One stub shaft does two jobs at a robot's elbow: inside the lower arm's ear it carries the upper arm, outside it carries a spring balancer. Count from the ear's outer face, outwards positive.

The ear is iron, 46 mm thick, with an 80 mm bore and a milled face 168 mm across. Inside, a roller bearing 65 × 100 × 35 mm lies from -56 to -91 mm, held by a self-locking KM13 nut. Outside, the balancer's eye runs from 137 to 209 mm. In it are a seal for a 45 mm land and a pair of taper rollers with 35 mm bore, from 148 to 200 mm, held by a self-locking KM7 nut.

The balancer pulls up to 19 kN across the shaft at 174 mm; the inner bearing sees about 12 kN. The shaft must come out again for service. We build 400 robots a year.

The outer load decides the shape, because it hangs 174 mm from the ear. I turn the shaft in one piece from 42CrMo4, so the two journals share one axis, and grind pilot, seal land and bearing seats.

The neck is 66 mm thick. Where it meets the flange's cone, at 44 mm, it sees 19,000 × 130 / 28,200 = 88 MPa. The 35 mm seat sees 19,000 × 26 / 4,210 = 117 MPa where it begins, so that step has a radius, not a sharp corner. A 3 mm fillet eases the step from neck to seal land.

A pilot just under 80 mm centres the shaft in the ear. The flange is 164 mm across and 22 mm thick, with eight M10 screws on a 132 mm circle. Preloaded to about 50 kN each, they keep the joint shut to some 10 kN m; the balancer asks 3.3. Their heads sit in counterbores. Two M10 threads in the flange let screws jack the shaft out.

The model, in CadQuery:

```python
"""Right elbow shaft."""

import cadquery as cq


class Pivot:
    """An overhung pivot: a matched pair of taper rollers between a seal and a locknut. The width is over the cones; each cup stands back from it."""

    def __init__(self, *sizes):
        (self.bore, self.outer, self.width, self.stand_back, self.collar,
         self.seal_d, self.seal_w, self.nut_d, self.nut_w, self.pitch) = sizes


class Barrel:
    """A sealed self-aligning roller bearing between a shoulder and a locknut; crown is the radius across its outer raceway."""

    def __init__(self, *sizes):
        (self.bore, self.outer, self.width, self.crown, self.collar,
         self.nut_d, self.nut_w, self.pitch) = sizes


class Pin:
    """The pin of a pivot: a shank centres it and eight screws hold its flange. Heights count from the flange's top."""

    def __init__(self, pivot, flange_d, flange_t, shank, circle, screw):
        self.pivot = pivot
        self.flange_d = flange_d
        self.flange_t = flange_t
        self.shank = shank
        self.circle = circle
        self.screw = screw  # size, length


SLIP = 0.04
BEARING_FIT = 0.03
CLEARANCE = {3: 3.4, 4: 4.5, 5: 5.5, 6: 6.6, 8: 9, 10: 11, 12: 13.5, 16: 17.5, 20: 22}  # ISO 273
BALANCER_PIVOT = Pivot(35, 62, 52, 4, 45, 58, 7, 52, 8, 1.5)  # 32007, KM7
PIVOT_GAP = 5
PIVOT_LIP = 3
SHOULDER_R = 1
BALANCER_PIN = Pin(BALANCER_PIVOT, 92, 22, 26, 72, (8, 30))  # a separate pin at the balancer's other end: 19 kN; its own flange stays shut to 40 kN
CHEEK_FACE = 222
ANCHOR_Y = (-CHEEK_FACE - BALANCER_PIN.flange_t, -190)
FORK_Y = (-66, 146)
EAR_FACES = (-112, 192)
HUB_Y = (-62, 142)
ELBOW_BEARINGS = Barrel(65, 100, 35, 110, 74, 85, 12, 2), Barrel(60, 110, 34, 49, 70, 80, 11, 2)  # C 4013 with KM13, BS2-2212 with KM12
RETAINER_T = 6
STUB_FLANGE_D = 164
STUB_FLANGE_T = 12
STUB_CIRCLE = 132
STUB_PILOT = 80
JACKING_ANGLES = (22.5, 202.5)  # M10 threads that draw an elbow shaft out

STUB_NECK = EAR_FACES[0] - FORK_Y[0]
STUB_SHOULDER = EAR_FACES[0] - HUB_Y[0] - RETAINER_T
STUB_REACH = EAR_FACES[0] - ANCHOR_Y[0]
STUB_HEAD = STUB_FLANGE_T + 10
CAN_BEARING_START = STUB_REACH + PIVOT_GAP + PIVOT_LIP + BALANCER_PIVOT.seal_w + 1

# An elbow shaft from its inner end to its flange: locknut thread, h6 bearing seat, shoulder and pilot.
size = ELBOW_BEARINGS[0]
root_r = size.bore / 2
root_collar = size.collar / 2
root_end = STUB_SHOULDER - size.width - size.nut_w - 1.5
pilot = (STUB_PILOT - SLIP) / 2
flange_r = STUB_FLANGE_D / 2

# Seal land, bearing seat and locknut thread.
collar = BALANCER_PIVOT.collar / 2
seat = (BALANCER_PIVOT.bore + BEARING_FIT) / 2
seat_end = CAN_BEARING_START + BALANCER_PIVOT.width - 1
thread = BALANCER_PIVOT.bore / 2
end = CAN_BEARING_START + BALANCER_PIVOT.width + BALANCER_PIVOT.nut_w + 1.5
collar_fillet = 3 * SHOULDER_R

shaft = (
    cq.Workplane("XZ")
    .moveTo(0, root_end)
    .lineTo(root_r - 1.2, root_end)
    .lineTo(root_r, root_end + 1.2)
    .lineTo(root_r, STUB_SHOULDER)
    .lineTo(root_collar - 0.5, STUB_SHOULDER)
    .lineTo(root_collar, STUB_SHOULDER + 0.5)
    .lineTo(root_collar, STUB_NECK - 2)
    .lineTo(pilot - 1.5, STUB_NECK - 2)
    .lineTo(pilot, STUB_NECK - 0.5)
    .lineTo(pilot, 0)
    .lineTo(flange_r, 0)
    .lineTo(flange_r, STUB_HEAD - 4)
    .lineTo(flange_r - 4, STUB_HEAD)
    .lineTo(54, STUB_HEAD)
    .lineTo(33, 2 * STUB_HEAD)
    .lineTo(33, STUB_REACH - 1)
    .lineTo(32, STUB_REACH)
    .lineTo(collar + collar_fillet, STUB_REACH)
    .tangentArcPoint((collar, STUB_REACH + collar_fillet), relative=False)
    .lineTo(collar, CAN_BEARING_START - 1)
    .lineTo(collar - 1, CAN_BEARING_START)
    .lineTo(seat + SHOULDER_R, CAN_BEARING_START)
    .tangentArcPoint((seat, CAN_BEARING_START + SHOULDER_R), relative=False)
    .lineTo(seat, seat_end)
    .lineTo(thread, seat_end)
    .lineTo(thread, end - 1.2)
    .lineTo(thread - 1.2, end)
    .lineTo(0, end)
    .close()
    .revolve(360, (0, 0), (0, 1))
)

result = (
    shaft.copyWorkplane(cq.Workplane("XY", origin=(0, 0, STUB_HEAD)))
    .polarArray(STUB_CIRCLE / 2, 0, 360, 8)
    .cboreHole(CLEARANCE[10], 18, STUB_HEAD - STUB_FLANGE_T)
    .copyWorkplane(cq.Workplane("XY", origin=(0, 0, STUB_HEAD)))
    .polarArray(STUB_CIRCLE / 2, JACKING_ANGLES[0], 360, len(JACKING_ANGLES))
    .hole(10)
)
```
